- Closes the front of a drone's hull, whose outer surface is given. It comes off by hand at each change of the gas cylinder behind it.
- Datum: cylinder axis, in the plane of two locating holes in the fore shell.
- Holes: 8 mm above the axis, 124 mm to each side. One is 6.6 mm round, the other a 9 × 6.6 mm slot lying across the hull.
- Seam seen from the side, as (ahead, up) in mm: (108, 116), (73, 89), (38, 63), (10, 36), (0, 8), (6, −20), (20, −50), (29, −80), (35, −113).
- Two toggle catches bridge the seam on the cheeks, 8 mm above the axis. Each lies on a flat shared with the fore shell, 144.5 mm to the side at 1 mm ahead of the datum and closing in toward the nose at 24.3°; its screws sit 7.5 and 16 mm ahead of that point, along the flat.
- Keep clear of the regulator, up to 66 mm ahead and 45 mm from the axis, of its hoses and lead, which cross the seam up to 80 mm to the sides and 60 mm above the axis, and of two nuts, 20 mm across and 101 mm to the sides, up to 32 mm ahead.
- Showers, light knocks. 50 a year.

The cap must find its place without care, in gloves, and then stay shut on two catches. Its load is small, but its curved edge has to match the hull, and one printed PA12 piece gives edge, pegs and catch seats together. At this volume a mould wouldn't pay.

The skin is 1.5 mm thick. A rib along the seam, 2.6 mm thick measured along the hull, stiffens the edge and carries the pegs, and is open in the middle for the regulator. This opening is 232 mm wide and passes the two nuts with 5 mm on each side. It does so before the pegs have reached their holes, so with an opening of 224 mm, which gives only 1 mm, a cap held slightly to one side would catch on them. The wider opening leaves 5 mm of rib beside each peg.

Two 6 mm pegs stand 248 mm apart. One drops into the round hole with 0.3 mm of play all round and sets the cap's place. The other sits in the slot, which holds its height but lets the printed distance between the pegs vary. Each peg tapers over its last 4 mm, so it leads itself in.

At the catches the wall is thickened to flat pads, so the small tapping screws have nylon to bite in. The cap's edge stands 0.2 mm ahead of the seam line and the fore shell's 0.2 mm behind it, which leaves a gap of 0.4 mm.

The part in build123d (millimetres):

```python
"""Nose cap, in the hull's frame: the nose points to -X, Z is up, and the brief's datum lies at X = -227, Y = 0, Z = 548."""

import functools
import math
from build123d import *

WALL, BELLY, RIM, FLANK_Y = 1.5, 443, 687, 232
HULL = [
    (BELLY, 118, 138, 158, 112, 244, 54),
    (446, 120, 148, 160, 131, 263, 68),
    (451, 121, 164, 162, 145, 272, 76),
    (460, 123, 194, 163, 155, 280, 82),
    (467, 124, 217, 164, 159, 285, 85),
    (473, 125, 228, 164, 161, 289, 87),
    (486, 125, FLANK_Y, 165, 164, 296, 90),
    (535, 125, FLANK_Y, 166, 169, 313, 96),
    (585, 125, FLANK_Y, 166, 171, 323, 100),
    (640, 125, FLANK_Y, 166, 171, 327, 100),
    (660, 125, FLANK_Y, 166, 170, 326, 98),
    (676, 123, 229, 164, 167, 322, 95),
    (RIM, 119, 222, 161, 162, 316, 91),
    (693, 115, 214, 158, 157, 310, 88),
]
ROOF_SHEET = 1.5
ROOF_TOP = 708
ROOF_GAP = 0.2
ROOF = [*HULL[-3:], (701, 108, 194, 153, 143, 296, 81), (ROOF_TOP, 98, 140, 145, 118, 268, 72)]
SPLIT_X = 162
FLANGE = 2.4
PAN_X = 121
PAN_Y = 178
PAN_FLANGE_Z = 462
SPLIT_WINDOW = [(112, 453), (146, 468), (160, 490), (164, 560), (164, 668), (146, 700)]
COAMING_TOP = 691.5
COAMING_T = 2.2
LEDGE_T = 2.2
GASKET_GAP = 1.4
NOSE_SEAM = [(-335, 664), (-300, 637), (-265, 611), (-237, 584), (-227, 556), (-233, 528), (-247, 498), (-256, 468), (-262, 435)]
NOSE_WINDOW, SEAM_GAP = (232, 186, 78), 0.4  # wide, high, corner; its width clears each nut by 5 mm
PEG_AT, PEG_D = (-227, 124, 556), 6  # pegs that place the nose cap
CATCH_AT, CATCH_TURN = (-228, 144.5, 556), 24.3  # on the cheek, across the nose's seam
TANK_Z = 548
TOP = (Align.CENTER, Align.CENTER, Align.MAX)


def polar(radius, degrees):
    return radius * math.cos(math.radians(degrees)), radius * math.sin(math.radians(degrees))


def both_sides(half):
    """A closed outline from its half at +Y."""
    return [*half, *((x, -y) for x, y in reversed(half))]


def all_round(quarter):
    """A closed outline from its quarter, which is given from the +Y axis toward the +X axis."""
    return both_sides([*((-x, y) for x, y in reversed(quarter)), *quarter])


def rounded(points, radius):
    """A polygon with one radius at all corners, or a list with one for each."""
    radii = radius if isinstance(radius, list) else [radius] * len(points)
    if sum(a[0] * b[1] - b[0] * a[1] for a, b in zip(points, points[1:] + points[:1])) < 0:
        points, radii = points[::-1], radii[::-1]
    with BuildSketch() as outline:
        Polygon(*points, align=None)
        for point, r in zip(points, radii):
            if r:
                fillet(outline.vertices().sort_by_distance((*point, 0))[0], r)
    return outline.sketch


def even(rows, count):
    """Rows at even steps, on curves that pass through the given ones and never overshoot them."""
    steps = [math.hypot(b[0] - a[0], max(abs(v - u) for u, v in zip(a[1:], b[1:]))) for a, b in zip(rows, rows[1:])]
    rates = [[(v - u) / h for u, v in zip(a, b)] for a, b, h in zip(rows, rows[1:], steps)]
    slopes = [rates[0], *([2 * p * q / (p + q) if p * q > 0 else 0 for p, q in zip(a, b)] for a, b in zip(rates, rates[1:])), rates[-1]]
    out = []
    for i in range(count):
        s, k = i * sum(steps) / (count - 1), 0
        while k < len(steps) - 1 and s > steps[k]:
            s, k = s - steps[k], k + 1
        t, h = s / steps[k], steps[k]
        out.append([(1 + 2 * t) * (1 - t) ** 2 * a + t * (1 - t) ** 2 * h * p + t * t * (3 - 2 * t) * b + t * t * (t - 1) * h * q
                    for a, b, p, q in zip(rows[k], rows[k + 1], slopes[k], slopes[k + 1])])
    return out


CATCHES = [Location(Plane((CATCH_AT[0], s * CATCH_AT[1], CATCH_AT[2]), (*polar(1, s * CATCH_TURN), 0), (*polar(1, s * (90 + CATCH_TURN)), 0))) for s in (1, -1)]


def plan(z, x1, y1, x2, y2, x3, y3):
    """The hull's outline at one height: straight flank, cheek and nose, blended at the three corners."""
    points = [Vector(x, y, z) for x, y in all_round([(x1, y1), (x2, y2), (x3, y3)])]
    shares = {"nose": 0.46, "cheek at nose": 0.4, "cheek at crease": 0.22, "side at crease": 0.55, "side at flank": 0.22, "flank": 0.06}
    quarter = [(shares["nose"], shares["cheek at nose"]), (shares["cheek at crease"], shares["side at crease"]), (shares["side at flank"], shares["flank"])]
    cuts = (quarter + [pair[::-1] for pair in reversed(quarter)]) * 2
    blends = [(p + (points[k - 1] - p) * cuts[k][0], p, p + (points[(k + 1) % 12] - p) * cuts[k][1]) for k, p in enumerate(points)]
    return Wire([edge for k, blend in enumerate(blends) for edge in (Edge.make_line(blends[k - 1][2], blend[0]), Edge.make_bezier(*blend))])


def inset(rows, wall):
    """The same rows, one wall thickness further in, measured square to the sloping surface."""
    out = []
    for k, row in enumerate(rows):
        below, above = rows[:2] if k < 2 else (rows[k - 1], rows[min(k + 1, len(rows) - 1)])
        line = [Vector(0, row[2]), *(Vector(row[i], row[i + 1]) for i in (1, 3, 5)), Vector(row[5], 0)]
        normals = [Vector(a.Y - b.Y, b.X - a.X).normalized() for a, b in zip(line, line[1:])]
        moved = [row[0]]
        for i, m, n in zip((1, 3, 5), normals, normals[1:]):
            lean = Vector(above[i] - below[i], above[i + 1] - below[i + 1]) / (above[0] - below[0])
            p, q = (wall * math.hypot(1, lean.dot(normal)) for normal in (m, n))
            cross = m.X * n.Y - m.Y * n.X
            moved += [row[i] - (p * n.Y - q * m.Y) / cross, row[i + 1] - (q * m.X - p * n.X) / cross]
        out.append(moved)
    return out


@functools.cache
def hull(wall=0):
    rows = even(HULL, 26)
    return Solid.make_loft([plan(*row) for row in (inset(rows, wall) if wall else rows)])


@functools.cache
def collar(wall):
    """The roof's shape near the rim, one wall further in, where it stands on the tub."""
    return Solid.make_loft([plan(*row) for row in inset(even(ROOF, 12), wall)[:5]])


def slab(x0, x1, y0=-400, y1=400, z0=BELLY - 10, z1=COAMING_TOP):
    return Solid.make_box(x1 - x0, y1 - y0, z1 - z0, Plane((x0, y0, z0)))


def nose_side(shift):
    """All that lies ahead of the nose cap's seam, moved aft by shift."""
    with BuildPart() as ahead:
        with BuildSketch(Plane.XZ):
            with BuildLine():
                seam = Spline(*((x + shift, z) for x, z in NOSE_SEAM))
                Polyline(seam @ 1, (-400, NOSE_SEAM[-1][1]), (-400, NOSE_SEAM[0][1]), seam @ 0)
            make_face()
        extrude(amount=200, both=True)
    return ahead.part


@functools.cache
def room():
    """The inside of the tub, less the flanges at its seams and the coaming under the roof."""
    with BuildPart() as ribs:
        add([slab(x - FLANGE, x + FLANGE, z1=RIM + 20) for x in (-SPLIT_X, SPLIT_X)])
        window = [(y, z) for z, y in both_sides([(z, y) for y, z in SPLIT_WINDOW])]
        extrude(Plane.YZ * rounded(window, 0), 200, both=True, mode=Mode.SUBTRACT)
        add([slab(4 - PAN_X, PAN_X - 4, y - FLANGE, y + FLANGE, z1=PAN_FLANGE_Z) for y in (-PAN_Y, PAN_Y)])
    with BuildPart() as coaming:
        add(slab(-400, 400, z0=RIM - ROOF_GAP - LEDGE_T, z1=RIM + 8))
        add(collar(ROOF_SHEET + GASKET_GAP + COAMING_T), mode=Mode.SUBTRACT)
    with BuildPart() as nose_rib:
        add(nose_side(FLANGE + SEAM_GAP))
        add(nose_side(-FLANGE - SEAM_GAP), mode=Mode.SUBTRACT)
        with BuildSketch(Plane.YZ):
            with Locations((0, TANK_Z)):
                RectangleRounded(*NOSE_WINDOW)
        extrude(amount=-400, mode=Mode.SUBTRACT)
    with BuildPart() as inside:
        add(hull(WALL))
        split(bisect_by=Plane.XY.offset(BELLY + WALL))
        add(ribs.part, mode=Mode.SUBTRACT)
        add(nose_rib.part, mode=Mode.SUBTRACT)
        add(coaming.part, mode=Mode.SUBTRACT)
    return inside.part


def catch_pad(shell, x, length, holes):
    """Adds a flat for each catch or keeper, thick enough for its screws."""
    with BuildPart() as padded:
        add(shell)
        with Locations(*(catch * Pos(x, 0) for catch in CATCHES)):
            Box(length, 16, 6, align=TOP)
        with Locations(*(catch * Pos(*hole) for catch in CATCHES for hole in holes)):
            Cylinder(0.85, 16, mode=Mode.SUBTRACT)
    return padded.part


CATCH_HOLES = [(-7.5, 0), (-16, 0)]
PEGS = [Pos(PEG_AT[0], s * PEG_AT[1], PEG_AT[2]) * Rot(0, 90, 0) for s in (1, -1)]


def turned(points, radius=0, axis=Axis.Z):
    """A body of revolution about Z from (radius, height) points, or about X from (length, radius) points."""
    with BuildPart() as body:
        revolve(Plane.XZ * rounded(points, radius), axis)
    return body.part


with BuildPart() as cap:
    add(hull())
    add(nose_side(-SEAM_GAP / 2), mode=Mode.INTERSECT)
    add(room(), mode=Mode.SUBTRACT)
    with Locations(*PEGS):
        add(turned([(0, -1.5), (PEG_D / 2, -1.5), (PEG_D / 2, 6), (1.5, 10), (0, 10)]))

result = catch_pad(cap.part, -13, 20, CATCH_HOLES)
```
